The front of our hoist needs a hood over the motor. It is what a buyer sees first, so it should look finished, in the maker's blue, and tooling money is set aside for it.

Zero is the middle of the housing's front edge. The housing is 280 mm wide and 212 mm high. An 80 mm square motor stands on the centre line and reaches 127 mm forward, with plugs up to 56 mm above its middle. Cables near the edge lie up to 125 mm to the side and 25 mm forward.

Four M4 threads, two on top and two below, sit 100 mm to each side and 9 mm behind the edge. Cooling air enters here and leaves through the hoist's top. The plastic must be self-extinguishing. An 80 x 44 mm rating label should be readable from below. 100 a year.

A mould is a lot of tool for 100 hoods a year, but it gives colour, shape and air openings in one piece, and the brief allows for it. ABS V0 meets the fire demand.

The hood starts 296 x 220 mm, slips 17 mm over the housing and runs straight for 40 mm. Then it tapers to 222 x 180 mm at 157 mm. Inside, 10 mm stay free in front of the motor. The straight part has 1 degree of draft and the taper releases by itself. Walls are 2.5 mm.

Four pads under the screws and four ribs centre the hood on the housing. They have draft too, so the play on each side is 0.5 mm at the hood's rim and 0.3 mm at the housing's front edge. The screw holes are drilled afterwards, which saves side cores.

Each flank has 72 square openings of 7 mm, together 70 cm² for the air. They all point sideways, so one slide per flank forms them. A field 0.7 mm deep underneath takes the label.

The model, in CadQuery:

```python
"""Front cover. z = 0 is its open rim, 17 mm behind the housing's front edge; z points forward and y up.
COVER_Y and COVER_SCREW_Y are places along the hoist, where the housing's front edge lies at -172."""

import math
import cadquery as cq

CLEAR = {3: 3.4, 4: 4.5, 5: 5.5, 6: 6.6, 8: 9, 10: 11, 12: 13, 16: 18}
DRAFT = math.tan(math.radians(1))
BODY_W = 280
BODY_H = 212
COVER_W, COVER_H, COVER_R = 296, 220, 10
COVER_WALL, COVER_PAD, COVER_RIB, COVER_RIBS, COVER_PLAY = 2.5, 12, 1.2, 160, 0.5
COVER_Y, COVER_STRAIGHT, COVER_L, NOSE_W, NOSE_H, NOSE_R = -155, 40, 157, 222, 180, 15
VENT_PITCH, VENT_HOLE, VENT_GRID, VENT_DROP, VENT_REACH, COVER_RECESS = 16, 7, (6, 7), 10, 45, (84, 48, 0.7)
COVER_SCREW_X, COVER_SCREW_Y = 100, (-163, 77)
UP = (0, 0, 1)
RIGHT = (1, 0, 0)
SIDES = (-1, 1)


def grid(dx, dy, centre=(0, 0)):
    return [(centre[0] + i * dx / 2, centre[1] + j * dy / 2) for i in SIDES for j in SIDES]


def drafted(z):
    """A row of a cover's straight part."""
    return z, COVER_W - 2 * DRAFT * z, COVER_H - 2 * DRAFT * z, COVER_R


FRONT_ROWS = [drafted(0), drafted(COVER_STRAIGHT), (COVER_L, NOSE_W, NOSE_H, NOSE_R)]
FLANK_Z, _, FLANK_H, _ = [(a + b) / 2 for a, b in zip(*FRONT_ROWS[1:])]
FLANK_RUN = COVER_L - COVER_STRAIGHT


def rounded(z, width, height, radius):
    """A rounded rectangle at height z."""
    return cq.Sketch().rect(width, height).vertices().fillet(radius).moved(cq.Location((0, 0, z)))


def cover_body(rows, wall=0):
    """A body through rows of (z, width, height, radius), closed at the last with a round edge."""
    sections = [
        rounded(z - wall * (z == rows[-1][0]), width - 2 * wall, height - 2 * wall, radius - wall)
        for z, width, height, radius in rows
    ]
    return (
        cq.Workplane("XY")
        .placeSketch(*sections)
        .loft(ruled=True)
        .faces(">Z")
        .edges()
        .fillet(0.8 * rows[-1][3] - wall)
    )


def cover_room(rows):
    """The inside of a hood that slips over the housing, less four screw pads and four ribs."""
    room = cover_body(rows, COVER_WALL)
    for width, depth, places in (
        (COVER_PAD, 10, grid(2 * COVER_SCREW_X, BODY_H + 2 * COVER_PLAY + 10)),
        (20, COVER_RIB, grid(BODY_W + 2 * COVER_PLAY + 20, COVER_RIBS)),
    ):
        low, high = [(width + 1.1 * DRAFT * z, depth + 1.1 * DRAFT * z) for z in (-1, 70)]
        pad = (
            cq.Workplane("XY", origin=(0, 0, -1))
            .rect(*low)
            .workplane(offset=71)
            .rect(*high)
            .loft()
        )
        for x, y in places:
            room = room.cut(pad.translate((x, y, 0)))
    return room


def front_skin():
    """The nose has a shallow field for the rating label underneath."""
    floor = cq.Plane((0, -FLANK_H / 2, FLANK_Z), RIGHT, (0, -FLANK_RUN / 2, (FLANK_H - NOSE_H) / 2))
    sections = [
        rounded(rise, COVER_RECESS[0] + 2 * grow, COVER_RECESS[1] + 2 * grow, 8 + grow)
        for rise, grow in ((-COVER_RECESS[2], 0), (COVER_RECESS[2], 12))
    ]
    recess = cq.Workplane("XY").placeSketch(*sections).loft()
    return cover_body(FRONT_ROWS).cut(cq.Workplane(obj=recess.val().moved(floor.location)))


def vent_field(side):
    """The lattice of vents in one flank, seen along x."""
    flank = cq.Plane((side * COVER_W / 2, -VENT_DROP, FLANK_Z - 4), UP, (side, 0, 0))
    field = cq.Workplane(flank)
    for less in (0, 1):
        field = field.rarray(VENT_PITCH, VENT_PITCH, VENT_GRID[0] - less, VENT_GRID[1] - less).polygon(
            4, VENT_HOLE * math.sqrt(2)
        )
    return field.extrude(-VENT_REACH)


hood = front_skin().cut(cover_room(FRONT_ROWS))
for s in SIDES:
    hood = hood.cut(vent_field(s))
screws = (
    cq.Workplane("XZ")
    .pushPoints([(s * COVER_SCREW_X, COVER_Y - COVER_SCREW_Y[0]) for s in SIDES])
    .circle(CLEAR[4] / 2)
    .extrude(COVER_H, both=True)
)

result = hood.cut(screws)
```
